- Moving half of a drone arm's fold. Datum: joint face on the arm's axis, x outward, z up; mm.
- Outward: carbon tube, 32 outside and 30 inside, starts at x 10 and has a 2.6 hole in its underside at x 36.6.
- Inward: the fixed half's face, 35.8 outside and 31 inside, with a slot 12.2 wide below. Above z -20.5 the slot ends at x -28.8 in corners of radius 2.1; below that it is open inward. A 4 mm hinge pin crosses the slot at x -24, z -25.
- The arm folds 90° down, and must stop there against a roof in the slot, 4.5 above the pin.
- A union nut, M38 x 1.5, passes over this part from outside and pulls it inward at x 10.
- An 8 mm sleeve of leads runs along the axis and bends down through the slot. It slides in a nylon bush, 13.9 outside and 11 inside, that is glued into this part from x 0 to 8.
- A friction washer, 8 across and 0.5 thick, runs on the pin against one flank.
- 16.5 N m at the joint in flight; rain.
- 1,200 a year.

In flight the nut clamps this part face to face, so the tongue only has to guide and stop the fold, and keep the arm from twisting. I use 7075, sawn from an extrusion that already has the hinge's rib. Spigot and collar are turned, and the tongue is milled from both sides.

The spigot is 29.9 mm across and 35 long, for a thin glue gap. Bored to 25 mm, it sees 16,500 / 1,340 = 12 MPa. The cross pin enters from below at x 36.6. The collar is 36.3 mm, just under the nut's thread, and its back is the shoulder that the nut pulls on.

The tongue is 12 mm wide, 0.2 less than the slot. Its back lies 4.5 mm behind the pin, and so meets the roof at exactly 90°. The chamfers on its back edges are 1.5 mm, and clear the slot's round corners by 0.08 mm a side. With 1 mm chamfers the tongue would catch there by 0.06 mm a side, which would keep the joint's faces from meeting freely. Above z -6 it is cut away, which leaves the leads room to bend. The pin's hole is 4.1 mm, so the faces meet before the pin takes load. A seat 0.4 mm deep holds the washer.

The part in FreeCAD (millimetres):

```python
"""Arm ferrule."""

import math
import FreeCAD as App
import Part
from FreeCAD import Vector

TUBE_D, TUBE_WALL, GLUE = 32, 1, 0.1
PIN_X, PIN_Z, PIN_D = -24, -25, 4
PIN_PLAY = (0.05, 0.1)  # in the cheeks and in the tongue, so that the joint's faces meet first
WASHER_SEAT = (8.2, 0.4)
RING_D = 38.4
RIB_Z = -33
TONGUE_BORE, SPIGOT_BORE, SPIGOT_BORE_X, TONGUE_TOP, TONGUE_FILLET = 14, 25, 8, -6, 6.5
LUG_R = 5
COLLAR_D, TONGUE_D = 36.3, 34  # the union nut's thread passes over both
TONGUE_W = 12
HEEL = 4.5
HEEL_Z = -32
HEEL_R = 7
HEEL_BREAK = 1.5
FLANGE_X, SPIGOT_END = 10, 45
SPIGOT_SCREW_X = 36.6
LEAD_IN = 0.5
SPIGOT_R = (TUBE_D - GLUE) / 2 - TUBE_WALL
ARM_SPIGOT = [(SPIGOT_R - LEAD_IN, SPIGOT_END), (SPIGOT_R, SPIGOT_END - LEAD_IN), (SPIGOT_R, FLANGE_X), (COLLAR_D / 2 - 0.4, FLANGE_X), (COLLAR_D / 2, FLANGE_X - 0.4)]
ARM_NECK = [(COLLAR_D / 2, 0.5), (TONGUE_D / 2, -1.5), (TONGUE_D / 2, PIN_X + LUG_R)]
ARM_BORE = [(SPIGOT_BORE / 2 + LEAD_IN, SPIGOT_END), (SPIGOT_BORE / 2, SPIGOT_END - LEAD_IN), (SPIGOT_BORE / 2, SPIGOT_BORE_X), (TONGUE_BORE / 2, SPIGOT_BORE_X - 4)]


def outline(points):
    """A polygon as a face in the XY plane."""
    corners = [Vector(x, y, 0) for x, y in points]
    return Part.Face(Part.makePolygon(corners + corners[:1]))


def about_x(profile):
    """A profile of (radius, x) points, revolved about the X axis."""
    return outline([(x, r) for r, x in profile]).revolve(Vector(0, 0, 0), Vector(1, 0, 0), 360)


def tongue_side():
    back, front = PIN_X - HEEL, PIN_X + LUG_R
    points = [(front, PIN_Z), (front, TONGUE_TOP), (back, TONGUE_TOP), (back, HEEL_Z), (front - HEEL_R, HEEL_Z)]
    corners = [Vector(x, 0, z) for x, z in points]
    edges = [Part.LineSegment(a, b).toShape() for a, b in zip(corners, corners[1:])]
    reach = HEEL_R * math.sqrt(0.5)
    middle = Vector(front - HEEL_R + reach, 0, HEEL_Z + HEEL_R - reach)
    edges.append(Part.Arc(corners[-1], middle, corners[0]).toShape())
    return Part.Face(Part.Wire(edges))


back, front, half = PIN_X - HEEL, PIN_X + LUG_R, TONGUE_W / 2
ferrule = about_x([(0, SPIGOT_END), *ARM_SPIGOT, *ARM_NECK, (0, front)])

for y in (-RING_D, half):  # behind the joint face only the tongue is left
    ferrule = ferrule.cut(Part.makeBox(-back, RING_D - half if y > 0 else RING_D - half, RING_D, Vector(back, y, -RING_D / 2)))

slot = Part.makeBox(RING_D, 2 * TONGUE_W, RING_D, Vector(-RING_D, -TONGUE_W, TONGUE_TOP))
corner = [e for e in slot.Edges if e.CenterOfMass.distanceToPoint(Vector(0, 0, TONGUE_TOP)) < 0.01]
ferrule = ferrule.cut(slot.makeFillet(TONGUE_FILLET, corner))

tongue = tongue_side().translated(Vector(0, -half, 0)).extrude(Vector(0, TONGUE_W, 0))
ferrule = ferrule.fuse(tongue).removeSplitter()

for s in (-1, 1):  # its back edges clear the slot's round corners
    heel_break = outline([(back, s * half), (back + HEEL_BREAK, s * half), (back, s * (half - HEEL_BREAK))])
    ferrule = ferrule.cut(heel_break.extrude(Vector(0, 0, RIB_Z)))

ferrule = ferrule.cut(about_x([(0, SPIGOT_END), *ARM_BORE, (TONGUE_BORE / 2, back), (0, back)]))
ferrule = ferrule.cut(Part.makeCylinder((PIN_D + PIN_PLAY[1]) / 2, 2 * TONGUE_W, Vector(PIN_X, TONGUE_W, PIN_Z), Vector(0, -1, 0)))
ferrule = ferrule.cut(Part.makeCylinder(WASHER_SEAT[0] / 2, WASHER_SEAT[1], Vector(PIN_X, half, PIN_Z), Vector(0, -1, 0)))
ferrule = ferrule.cut(Part.makeCylinder(2.5 / 2, RING_D, Vector(SPIGOT_SCREW_X, 0, 0), Vector(0, 0, -1)))

result = ferrule.removeSplitter()
Part.show(result)
```
